- End wall of a lift-out rack for 21 sample cups; the operator pulls the rack toward himself by this wall.
- Datum: middle of the rack's underside at its front face (mm).
- Behind the wall, from y = 5, it meets the rack's floor (z 0 to 3), two cup plates (z 35 to 38 and 84 to 87) and two side walls, 3 thick, whose outer faces are at x = ±80.75. All are polypropylene and join it permanently.
- Racks stand side by side at 162.5 pitch.
- A rack is 432 deep and weighs 2.6 kg full, 0.66 kg empty. Allow a pull of 30 N, which should not tip it.
- Water, dilute acid and permanganate drips.
- 300 a year.

A 30 N pull at the top edge would tip an empty rack: 2.6 N m against 1.4 from its weight. The hand-hold is therefore a low slot, centred 13.5 mm above the underside, 85 mm long for four fingertips and 20 mm high. It begins at z = 3.5, just above the rack's floor, and leaves the space below the first cup plate free for the fingers.

The height suits the fingers: an adult's is about 13 to 15 mm thick at its last joint, more in a glove, so only the very tips would enter a slot of 11 mm, and they couldn't hook behind the 5 mm wall. The slot's upper edge is at z = 23.5, 11.5 mm below the first cup plate. 30 N there is 0.7 N m, which doesn't tip the empty rack.

The wall is polypropylene, like the pieces it joins, so it can be hot-air welded to them, and it resists the reagents. It is laser-cut from 5 mm sheet, 161.5 × 87 mm. That covers the ends of floor, plates and sides in one piece and leaves 1 mm between neighbouring racks. Lifting loads the upper edge of the slot, where 63.5 mm of wall stands above the fingers.

The part in build123d (millimetres):

```python
"""Rack front."""

import math
from build123d import *

FRONT = (0, -1, 0)
REAR = (0, 1, 0)
RIGHT = (1, 0, 0)


def pair(half, middle=0):
    return (middle - half, middle + half)


RACK_H = 87
RACK_W = 161.5
RACK_END = 5
GRIP_SLOT = (85, 20)
GRIP_SLOT_Z = 13.5


def on(way, level, spots, datum=Location(), along=None):
    """Places on the face that looks toward way and lies at level; spots are (x, y), (x, z) or (y, z)."""
    k = [abs(v) for v in way].index(1)
    return [datum * Plane((*s[:k], level, *s[k:]), along or (REAR if k == 0 else RIGHT), way).location for s in spots]


def front(y):
    return Plane.XZ.offset(-y)


def outline(points):
    """A closed sketch through corners (u, v), or (u, v, radius) where they are rounded."""
    corners = []
    for a, b, c in zip(points[-1:] + points[:-1], points, points[1:] + points[:1]):
        p, radius = Vector(*b[:2]), b[2] if len(b) > 2 else 0
        u, v = (Vector(*a[:2]) - p).normalized(), (Vector(*c[:2]) - p).normalized()
        half = math.acos(u.dot(v)) / 2
        reach = radius / math.tan(half)
        corners.append((p + u * reach, p + (u + v).normalized() * (radius / math.sin(half) - radius), p + v * reach) if radius else (p,))
    edges = []
    for this, following in zip(corners, corners[1:] + corners[:1]):
        edges += [Edge.make_three_point_arc(*this)] if len(this) == 3 else []
        edges += [Edge.make_line(this[-1], following[0])] if (this[-1] - following[0]).length > 1e-6 else []
    face = Face(Wire(edges))
    return face if face.normal_at().Z > 0 else -face


def oblong(u0, u1, v0, v1, radius=0):
    return outline([(u0, v0, radius), (u1, v0, radius), (u1, v1, radius), (u0, v1, radius)])


def slots(way, level, spots, length, width, depth, along=None):
    slot = oblong(-length / 2, length / 2, -width / 2, width / 2, width / 2)
    extrude([place * slot for place in on(way, level, spots, along=along)], -depth, mode=Mode.SUBTRACT)


with BuildPart() as wall:
    extrude(front(0) * oblong(*pair(RACK_W / 2), 0, RACK_H), -RACK_END)
    slots(FRONT, 0, [(0, GRIP_SLOT_Z)], *GRIP_SLOT, RACK_END)

result = wall.part
```
